The horn turns a hobby servo's rotation into the pull of a pushrod. Datum: the end face of the output shaft, on its axis.

The shaft has a 25-tooth spline, 5.9 mm over the tips and 5.4 at the roots, which runs 4 mm down from its bevelled end. A blind hole in its end, 7.8 mm deep, takes a 2.6 x 8 mm thread-forming screw with a head 4.9 mm across and 2.1 high. The fixed housing around the shaft ends 3.5 mm below the datum and must not be touched.

Pushrod wire is up to 1.3 mm thick. At 10 mm from the axis it pulls with 49 N at stall, in any direction. Owners want to hook it nearer in as well, and to set the neutral direction finely without tools other than a screwdriver. It is taken off and refitted now and then. Volume: 100,000 a year.

A disc 23.4 mm across offers holes all round. The material is unfilled nylon, which is tough at the small holes. It is moulded, parted at mid-rim.

Sixteen 1.4 mm holes stand in four groups at radii of 7.4, 8.2 and 10 mm. A quarter turn is 6.25 spline teeth, so changing group shifts the neutral by a quarter of a tooth, 3.6°. At the outer hole 1.3 mm wire presses with 49 / (1.3 x 2.1) = 18 MPa, and 1 mm of rim remains outside it.

The hub covers 3.1 mm of spline, 0.03 mm tight, and stays 0.4 mm above the housing. Stall torque gives 490 / 2.83 = 173 N on 25 flanks, of which the lead-ins leave about 2.6 x 0.25 mm each: about 11 MPa. The socket's floor rests on the shaft's end, and the screw clamps that 0.8 mm floor from a well 1.2 mm deep.

CAD program (CadQuery, mm):

```python
"""Horn. Origin on the axis, in the top face, 2 mm above the datum. Capital names in _Z are heights above the servo's base, which lies 44.5 mm below the datum."""

from math import cos, pi, radians, sin, tan
import cadquery as cq

EDGE_R = 0.5
DRAFT = 0.6
CLEARANCE = 0.2
LEAD_IN, RELIEF = 0.3, 0.15
HORN_D, HORN_T, HORN_Z, HORN_EDGE_R = 23.4, 2.1, 46.5, 0.2
HORN_HOLE_D, HORN_GROUPS = 1.4, 4
HORN_HOLES = ((10, 0), (7.4, 0), (8.2, 24), (8.2, -24))  # radius and angle within a group
HORN_TURN = 3.6
WELL_D, WELL_DEPTH = 5.9, 1.2
RING_D, RING_INNER_D, RING_DEPTH = 9.2, 6.8, 0.5
RIBS, RIB_W = 8, 0.45
HUB_D, HUB_Z = 9, 41.4
SPLINE_TEETH, SPLINE_D, SPLINE_ROOT_D, SPLINE_GRIP = 25, 5.9, 5.4, 0.03  # the horn is that much tight on the diameter
SPLINE_TOP_Z = 44.5
SPLINE_LEAD_IN = 0.5
HORN_SCREW = (2.6, 8, 4.9, 2.1)


def polar(r, angle):
    return r * cos(angle), r * sin(angle)


def lean(height):
    """What the draft takes from one side over a height."""
    return height * tan(radians(DRAFT))


def turned(points):
    """Revolves a half section of (radius, z) about the upright."""
    return cq.Workplane("XZ").polyline(points).close().revolve(360, (0, 0), (0, 1))


def spline_outline(z, grip=0, turn=0):
    """Serrations with a narrow land at tip and root."""
    step = 2 * pi / SPLINE_TEETH
    tooth = ((SPLINE_ROOT_D, -0.4), (SPLINE_D, -0.1), (SPLINE_D, 0.1), (SPLINE_ROOT_D, 0.4))
    points = [polar((d - grip) / 2, (k + share) * step + radians(turn)) for k in range(SPLINE_TEETH) for d, share in tooth]
    return cq.Workplane("XY", origin=(0, 0, z)).polyline(points).close()


hub_z, socket_z = HUB_Z - HORN_Z, SPLINE_TOP_Z - HORN_Z
horn = cq.Workplane("XY").circle(HORN_D / 2).extrude(-HORN_T).edges("%CIRCLE").fillet(HORN_EDGE_R)

# Hub, rounded at its end and at its foot
hub = turned([(0, hub_z), (HUB_D / 2 - lean(HORN_T) * 2, hub_z), (HUB_D / 2, -HORN_T), (0, -HORN_T)])
foot = cq.selectors.BoxSelector(
    (-HUB_D, -HUB_D, -HORN_T - 0.1), (HUB_D, HUB_D, -HORN_T + 0.1), boundingbox=True
)
horn = horn.union(hub).edges(foot).fillet(EDGE_R).edges("<Z").fillet(LEAD_IN)

# Ribbed ring
ring = cq.Workplane("XY").circle(RING_D / 2).circle(RING_INNER_D / 2).extrude(-RING_DEPTH)
ribs = (
    cq.Workplane("XY")
    .polarArray((RING_D + RING_INNER_D) / 4, 0, 360, RIBS)
    .rect(RING_D - RING_INNER_D, RIB_W)
    .extrude(-RING_DEPTH)
)
horn = horn.cut(ring.cut(ribs))

for radius, angle in HORN_HOLES:
    horn = horn.cut(
        cq.Workplane("XY").polarArray(radius, angle, 360, HORN_GROUPS).circle(HORN_HOLE_D / 2).extrude(-HORN_T)
    )

# Screw hole and the well for its head
hole_r = (HORN_SCREW[0] + CLEARANCE) / 2
horn = horn.cut(cq.Workplane("XY").circle(WELL_D / 2).extrude(-WELL_DEPTH))
horn = horn.cut(cq.Workplane("XY").circle(hole_r).extrude(socket_z))

# Splined socket, a quarter of a tooth off the hole groups
horn = horn.cut(spline_outline(hub_z, SPLINE_GRIP, -HORN_TURN).extrude(socket_z - hub_z))
horn = horn.cut(
    turned([(0, hub_z), (SPLINE_D / 2 + RELIEF, hub_z), (SPLINE_ROOT_D / 2 - RELIEF, hub_z + SPLINE_LEAD_IN), (0, hub_z + SPLINE_LEAD_IN)])
)

result = horn
```
